Datum: top of the boat's spine, height 0; y runs aft from the mount's middle.

- Holds a toy's spring motor on a flat wooden spine 20 mm wide. A child glues both joints.
- Motor case: 13 mm wide, front at y −17, underside at height 3.5. Its lower rear face is at y 15.7; above height 10 it reaches y 17. A gear hangs 0.7 mm below the open underside, around y 2.4. Its shaft runs in a slot in each side of the case, and one end sticks out 2 mm at height 7.6.
- A turning 2 mm axle sticks out of both sides of the case at y 11.1, height 7.3.
- Another kit screws this mount down through two 2 mm holes, 46 mm apart on the centreline.
- A child may yank the motor's string aft with 50 N, at height 14.9.
- Splashed with tap water.
- 100,000 a year.

The mount has to place the motor without measuring, and stop a yank from sliding it aft. It is an ABS moulding with an open pocket, 13.2 x 34.2, so the case drops in with 0.1 mm a side.

Two cross ribs on the 2 mm floor carry the case at height 3.5. The gear then clears the floor by 0.8 mm, so the glue belongs on the ribs and the pocket's sides, and not on the floor between the ribs. The case's lower rear face stops short of the pocket's end, so a third rib fills that step. A pull aft then bears on plastic.

The yank also tips the case up at the front. 50 N at height 14.9, against the third rib's top at 5.4, lifts it off the front rib with 50 x 9.5 / 28.6 = 17 N. The case's two side walls meet that rib on only 3 mm², so the glue there would see 6 MPa, too much to ask of a child's joint. So the case's sides are glued to the pocket as well, from the front end back to the notches and no further, which keeps glue off the gear's shaft and the axle. Those 60 mm² take 20 N at 0.3 MPa.

The rim is 6 high. The axle's underside passes at 6.3, so a rim 0.4 mm taller would rub.

Outside, the mount is 18.6 wide and sits within the spine. Its ends step down to 2.2 mm ears with the two screw holes. The outer and pocket walls have 0.6 degrees of draft, and the pocket opens upward, so the mould needs no slides.

The part in build123d (millimetres):

```python
"""Cradle. The origin is the brief's datum, but CASE_FRONT, CASE_REAR, CASE_BOTTOM and HEEL_X are measured from the motor's drum axis, at y -3.7 and height 17.5."""

from math import radians, tan
from build123d import *

DRAFT, CORNER_R, EDGE_R, LEAD_IN = 0.6, 0.5, 0.4, 0.3
CASE_FRONT, CASE_REAR, CASE_BOTTOM = -13.3, 20.7, -14
HEEL_X = 19.4
CASE_HALF = 6.5
CRADLE_L, CRADLE_W, CRADLE_T = 53, 18.6, 2.2
RIM_L, RIM_H, POCKET_PLAY = 40, 6, 0.2
NOTCH_L, NOTCH_DEEP, NOTCH_Y = 4.8, 1.4, 1.4
EAR_HOLE_D, EAR_PITCH = 2, 46
EJECTOR_D, EJECTOR_DEEP, EJECTOR_PITCH = 3, 0.15, (11, 44)
FLOOR_T, SEAT_RIB_T, SEAT_RIB_PITCH = 2, 1.2, 28  # the case stands on two ribs, with its heel against a third
DRUM_RISE = 17.5
SLOPE = tan(radians(DRAFT))

pocket_l, pocket_w = CASE_REAR - CASE_FRONT + POCKET_PLAY, 2 * CASE_HALF + POCKET_PLAY
with BuildPart() as cradle:
    with BuildSketch():
        RectangleRounded(CRADLE_W, CRADLE_L, CORNER_R)
    extrude(amount=RIM_H, taper=DRAFT)
    fillet(cradle.edges().group_by(Axis.Z)[-1], EDGE_R)
    # step down to an ear at each end
    with BuildSketch(Plane.YZ) as side:
        rim_top = RIM_L / 2 - (RIM_H - CRADLE_T) * SLOPE
        half = [(CRADLE_L, -1), (CRADLE_L, CRADLE_T), (RIM_L / 2, CRADLE_T), (rim_top, RIM_H)]
        Polygon(*half, *[(-y, z) for y, z in half[::-1]], align=None)
        fillet([v for v in side.vertices() if abs(v.X) < CRADLE_L], CORNER_R)
    extrude(amount=CRADLE_W, both=True, mode=Mode.INTERSECT)
    # pocket for the case, with its lead-in, two seat ribs and the heel's stop
    with BuildSketch(Plane.XY.offset(FLOOR_T)):
        Rectangle(pocket_w, pocket_l)
    extrude(amount=RIM_H, taper=-DRAFT, mode=Mode.SUBTRACT)
    fillet(cradle.edges().filter_by_position(Axis.Z, FLOOR_T, FLOOR_T), CORNER_R)
    chamfer(cradle.faces().sort_by(Axis.Z)[-1].inner_wires()[0].edges(), LEAD_IN)
    with BuildSketch(Plane.XY.offset(FLOOR_T)):
        with GridLocations(0, SEAT_RIB_PITCH, 1, 2):
            Rectangle(pocket_w + 1, SEAT_RIB_T)
    extrude(amount=DRUM_RISE + CASE_BOTTOM - FLOOR_T, taper=DRAFT)
    with BuildSketch(Plane.XY.offset(FLOOR_T)):
        with Locations((0, pocket_l / 2)):
            Rectangle(SEAT_RIB_T, 2 * (CASE_REAR - HEEL_X))
    extrude(amount=RIM_H - FLOOR_T - 2 * LEAD_IN, taper=DRAFT)
    # notches under the ends of the hanging gear's shaft
    with BuildSketch(Plane.XY.offset(RIM_H - NOTCH_DEEP)):
        with Locations((0, NOTCH_Y)):
            Rectangle(CRADLE_W, NOTCH_L)
    extrude(amount=NOTCH_DEEP, taper=-DRAFT, mode=Mode.SUBTRACT)
    # ears: a screw hole, which this kit leaves empty, between two ejector marks
    with Locations((0, 0, CRADLE_T)):
        with GridLocations(0, EAR_PITCH, 1, 2):
            Hole(EAR_HOLE_D / 2)
        with GridLocations(*EJECTOR_PITCH, 2, 2):
            Hole(EJECTOR_D / 2, EJECTOR_DEEP)

result = cradle.part
```
